- Lower half of the clamp that holds a drone's arm in its hub.
- Arm: tube of 31.75 mm, its axis 19 mm above the hub's floor plate. Datum: clamp centre on that axis, x outward.
- Floor plate and upper clamp half both have 4.5 mm holes at x = ±20, y = ±19.5. The upper half stops 0.5 mm above the axis.
- The tube has a 4.1 mm hole in its underside at x = -17, which must fix its length and its turn.
- Load: 118 N upward, 539 mm out from the clamp centre.
- Mass matters, as it flies. Spray drift.
- 1,200 a year.

The load makes 118 x 0.539 = 64 N m. Over the 40 mm between screw pairs that is 1.6 kN of pull and push, so metal is needed at the two ends and little between them.

I saw the blank from an extruded 6061 profile, which brings the half bore with it, and mill it to a frame. Two jaws 18.5 mm long grip the tube. A 14 x 33 mm window separates them, and two webs 3.5 mm wide join them. Notches outside the webs take away more mass.

The saddle is 51 x 50 mm and stops 0.5 mm below the axis. That leaves 1 mm between the halves, so the screws squeeze the tube and not each other. Each M4 hole is tapped right through and takes a screw from the plate below and one from above. A reamed hole at x = -17 holds a 4 mm dowel for the tube.

The model, in build123d:

```python
"""Root saddle."""

from build123d import *

TUBE_D = 31.75
DOWEL_D = 4
ROOT_DOWEL = -17
CLAMP_JAW = 20
CLAMP_W, CLAMP_H, CLAMP_L = 50, 19, 51
CLAMP_WINDOW, CLAMP_NOTCH, CLAMP_OPENING, CLAMP_WEB, POCKET_R = 14, 30, 33, 3.5, 3.4
CLAMP_GAP, CLAMP_SCREW, LID_SCREW = 0.5, 19.5, 12
PIN_TIGHT = 0.03
DOWN = (Align.CENTER, Align.CENTER, Align.MAX)
CUT = Mode.SUBTRACT


def hole(d, depth=None):
    """A plain hole down from the current locations; through, if it has no depth."""
    Cylinder(d / 2, depth or 600, align=DOWN if depth else Align.CENTER, mode=CUT)


JAW_SCREWS, CAP_SCREWS = ([(x, y) for x in (-CLAMP_JAW, CLAMP_JAW) for y in (-half, half)] for half in (CLAMP_SCREW, LID_SCREW))


def clamp_side():
    with BuildSketch(Plane.YZ) as side:
        with Locations((0, -CLAMP_GAP)):
            Rectangle(CLAMP_W, CLAMP_H - CLAMP_GAP, align=(Align.CENTER, Align.MAX))
        fillet(side.vertices(), 1)
        Circle(TUBE_D / 2, mode=CUT)
    return side.sketch


def clamp_pockets():
    """What is milled away between the jaws: the window, and a notch outside each web."""
    with BuildSketch() as pockets:
        RectangleRounded(CLAMP_WINDOW, CLAMP_OPENING, POCKET_R)
        with Locations(*[(0, s * (CLAMP_OPENING / 2 + CLAMP_WEB + 8)) for s in (1, -1)]):
            RectangleRounded(CLAMP_NOTCH, 16, POCKET_R)
    return pockets.sketch


def root_clamp(hole_d):
    """Half of a root clamp, below the tube's axis (x)."""
    with BuildPart() as clamp:
        extrude(clamp_side(), CLAMP_L / 2, both=True)
        extrude(clamp_pockets(), CLAMP_H, both=True, mode=CUT)
        with Locations(*JAW_SCREWS):
            hole(hole_d)
    return clamp.part


half = root_clamp(4)
with BuildPart() as saddle:
    add(half)
    with Locations((ROOT_DOWEL, 0)):
        hole(DOWEL_D - PIN_TIGHT)

result = saddle.part
```
